Twelve times a year we need a brace for the widest part of a bowed instrument's flat back, a 2.5 mm maple plate with its grain running lengthwise. The brace lies across the plate's inner face, 318 mm from the neck joint, and keeps it from cupping as room humidity moves between 35 and 65 %. No string or post bears on it directly. At that place the linings along the ribs leave 234 mm clear, and the body is at least 50 mm deep inside. The back has to go on vibrating freely near its edges.

Across its grain the plate has little stiffness of its own, so the bar supplies it. Spruce is stiff for its weight along the grain, which therefore runs the length of the bar.

The section is 6 x 10 mm: 6 x 10³ / 12 = 500 mm⁴. A 100 mm wide strip of the plate has 130 mm⁴, and that in its weak direction. Standing the bar on edge buys this stiffness with little wood.

It is 230 mm long, which leaves 2 mm to the lining at each end, so it never pushes on the ribs when the width changes. Over the last 35 mm the top edge scoops down from 10 to 3 mm. The stiffness fades out there instead of stopping at a hard end, and the plate's edge stays free to move. The profile is routed.

The part in CadQuery (millimetres):

```python
"""Lower back bar. It lies along x, with the origin in the middle of its glued face and z into the body."""

import cadquery as cq

BACK_BARS, BACK_BAR_W, BACK_BAR_H = {"upper": (90, 174), "lower": (318, 230)}, 6, 10  # distance from the neck joint, length
length = BACK_BARS["lower"][1]

# each end is scooped down to 3 mm over 35 mm, running out level at the tip
scoop_l, end_h = 35, 3
scoop_h = BACK_BAR_H - end_h
scoop_r = (scoop_l**2 + scoop_h**2) / (2 * scoop_h)

scoops = (
    cq.Workplane("XZ")
    .pushPoints([(-length / 2, end_h + scoop_r), (length / 2, end_h + scoop_r)])
    .circle(scoop_r)
    .extrude(BACK_BAR_W, both=True)
)

result = (
    cq.Workplane("XY")
    .box(length, BACK_BAR_W, BACK_BAR_H, centered=(True, True, False))
    .cut(scoops)
)
```
